Fitters lift this leaf to fold sheet steel along 3.2 m. Measure in mm from the hinge axis, square to the leaf as it hangs, 5° off vertical.

The bed has a socket about the axis: a vinyl liner of R17.5 outside, the bed's lip of R10.5 inside, and an R1.5 half-round step on the axis itself. Hanging, the leaf rests on a bed wall 4 behind the axis, from 44 down. After 120° it must stop on the lip's flat underside, which runs from 5.4 in front and 3.8 down to 9.2 in front and 5.1 down. Caps 3244 apart close the socket.

A replaceable plastic strip presses on the sheet. It has a 3.1 bead on a 1.9 neck, centred 22.2 in front and 3.2 down.

Four handles, 646 apart, enter from below on 17.9 shanks, 11 in front. Each is held in a block 100 × 23.7 × 26.5 inside the leaf, with three M8 screws 36 apart from the front, 62 down.

Folding takes 360 N m in all. Dusty outdoor sites; 400 a year.

One 6063-T6 extrusion, 3242 mm long, gives the leaf its hinge, its strip groove and its box. It ends 1 short of each cap.

The horn is R17.3 outside and R10.7 inside, so it has 0.2 play on liner and lip. A spoke carries an R1.3 bead that turns in the step on the axis. This hinge supports the leaf along its whole length, so the leaf never has to span 3.2 m. The spoke's flat face meets the lip's underside at 120°.

Below is a closed box, 30 deep with 3 walls. Its ends reach 652 past the outer handles and are twisted by 360 × 652 / 3242 = 72 N m, which an open section would resist poorly.

The strip's groove is 3.4 with a 2.2 mouth, so the bead cannot pull out. A 2 hole across each end takes a pin that keeps the strip in. The floor is bored 18 for the shanks.

The horn slides on aluminium at the lip, so the leaf is hard anodised.

The part in CadQuery (millimetres):

```python
"""Leaf. At the end of the swing the horn is hooked round the bed's lip, and its spoke lies flat on the lip's sole."""

from math import cos, radians, sin
import cadquery as cq

overall_length = 3250
cap_t = 3
bed_length = overall_length - 2 * cap_t
clear_m8 = 9
edge_break = 0.3
hinge_y, hinge_z = 5.5, -4.5
liner_r = 17.5
lip_r = 10.5
step_r = 1.5
horn_play = 0.2  # at each running face; the 0.4 across the horn takes up the profiles' scatter
horn_outer_r, horn_inner_r, spoke_bead_r = liner_r - horn_play, lip_r + horn_play, step_r - horn_play
lip_back = 0.5
lip_heel_z = -8.8
lip_to = -56
leaf_end_play = 1  # at each bed cap
leaf_length = bed_length - 2 * leaf_end_play
leaf_hang, leaf_swing = 5, 120
leaf_front, leaf_back, leaf_bottom, leaf_wall = -26, 4, -77, 3
leaf_mid = (leaf_front + leaf_back) / 2
leaf_groove = [(leaf_front, -28, 12), (-20, -34.5, 1), (leaf_front, -42, 12)]
leaf_eave = -45  # where the roof of the hollow meets its back wall
leaf_web = [(-20.5, -23, 12), (-20.5, -7.5, 2)]
hollow_roof = [(leaf_back - leaf_wall, -46.5, 2), (-13, -34, 5), (leaf_front + leaf_wall, -44, 8)]
horn_outer_from, horn_outer_to, horn_inner_from = -68, 73, -45
spoke_back, spoke_corner = 1.1, 11  # over and behind the axis as the leaf hangs
neck_under, neck_over = 25, 143  # where the spoke meets its bead
insert_seat = [(leaf_front, 2.6), (-21.4, 0.4), (-15.6, -1.5), (-11.6, -6.2)]
insert_bead = (-22.2, -3.2)
insert_bead_d = 3.4
insert_root = (-20.2, 0.4)
insert_neck = 2.2
insert_pin_d = 2
insert_pin_z = -3.5
insert_pin_x, insert_pin_drilled = leaf_length / 2 - 4, 14
lower_pitch = 646
lower_xs = [(k - 1.5) * lower_pitch for k in range(4)]
leaf_screw_z, leaf_screw_pitch = -62, 36
shank_d = 18
shank_root = 0.8
shank_sink_d = shank_d + 2 * shank_root
leaf_end = cq.Plane.named("YZ", origin=(-leaf_length / 2, 0, 0))


def profile(*steps):
    """A leaf-long bar through corners (u, v) or (u, v, radius); a number between two is an arc, clockwise if positive."""
    corners = [step for step in steps if isinstance(step, tuple)]
    line, arc = cq.Workplane("XY").moveTo(*corners[0][:2]), None
    for step in steps[1:]:
        if not isinstance(step, tuple):
            arc = step
            continue
        line = line.radiusArc(step[:2], arc) if arc else line.lineTo(*step[:2])
        arc = None
    face = cq.Face.makeFromWires(line.close().val())
    for corner in corners:
        if len(corner) == 3:
            place = cq.Vector(*corner[:2])
            vertex = min(face.Vertices(), key=lambda v: (v.Center() - place).Length)
            face = face.fillet2D(corner[2], [vertex])
    bar = cq.Solid.extrudeLinear(face.moved(leaf_end.location), cq.Vector(leaf_length, 0, 0))
    return cq.Workplane(obj=bar)


def strip(start, end, width):
    """A rib or neck of even width from one point to another."""
    start, end = cq.Vector(start), cq.Vector(end)
    run = (end - start).normalized()
    side = cq.Vector(-run.y, run.x) * (width / 2)
    return profile(*[(p.x, p.y) for p in (start - side, end - side, end + side, start + side)])


def polar(r, angle, centre=(hinge_y, hinge_z)):
    """A point about the hinge, the angle counted from straight down toward the rear."""
    return centre[0] + r * sin(radians(angle)), centre[1] - r * cos(radians(angle))


def turned(u, v, angle, origin):
    a = radians(angle)
    return origin[0] + u * cos(a) - v * sin(a), origin[1] + u * sin(a) + v * cos(a)


def lip_sole():
    """Heel and toe of the underside of the bed's lip, which is the leaf's upper stop.

    Like hinge_y and hinge_z they are level and plumb from the tip of the clamping bar's nose, at the height of the bed's top.
    """
    return (lip_back, lip_heel_z), polar(lip_r, lip_to)


def insert_bead_bar():
    bead = cq.Workplane(leaf_end).center(*insert_bead).circle(insert_bead_d / 2).extrude(leaf_length)
    return bead.union(strip(insert_bead, insert_root, insert_neck))


axis, floor = (0, 0), leaf_bottom + leaf_wall
heel, toe = [turned(y - hinge_y, z - hinge_z, leaf_swing - leaf_hang, axis) for y, z in lip_sole()]
root = cq.Vector(toe) + (cq.Vector(toe) - cq.Vector(heel)).normalized() * horn_play
leaf = profile(
    *reversed(insert_seat), *leaf_groove, (leaf_front, leaf_bottom, 2), (leaf_back, leaf_bottom, 2), (leaf_back, leaf_eave, 3), *leaf_web,
    # The horn's back, the spoke with its bead and stop face, and the horn's inside
    (*polar(horn_outer_r, horn_outer_from, axis), 1.5), -horn_outer_r, (*polar(horn_outer_r, horn_outer_to, axis), 0.8),
    (*turned(spoke_corner, spoke_back, -leaf_hang, axis), 8), polar(spoke_bead_r, neck_over, axis), -spoke_bead_r, (-spoke_bead_r, 0),
    -spoke_bead_r, (*polar(spoke_bead_r, neck_under, axis), 0.4), heel, (root.x, root.y, 0.4),
    horn_inner_r, (*polar(horn_inner_r, horn_inner_from, axis), 4))
leaf = leaf.cut(insert_bead_bar())
leaf = leaf.cut(profile((leaf_front + leaf_wall, floor, 0.5), (leaf_back - leaf_wall, floor, 0.5), *hollow_roof))
leaf = leaf.faces("<X or >X").edges().chamfer(edge_break)

underside = cq.Workplane(cq.Plane((0, leaf_mid, leaf_bottom), (1, 0, 0), (0, 0, -1)))
leaf = (
    leaf.copyWorkplane(underside)
    .pushPoints([(x, 0) for x in lower_xs])
    .cskHole(shank_d, shank_sink_d, 90, leaf_wall)
)
front = cq.Workplane("XZ", origin=(0, leaf_front, 0))
leaf = (
    leaf.copyWorkplane(front)
    .pushPoints([(x + k * leaf_screw_pitch, leaf_screw_z) for x in lower_xs for k in (-1, 0, 1)])
    .hole(clear_m8, leaf_wall)
)
leaf = (
    leaf.copyWorkplane(front)
    .pushPoints([(side * insert_pin_x, insert_pin_z) for side in (-1, 1)])
    .hole(insert_pin_d, insert_pin_drilled)
)

result = leaf
```
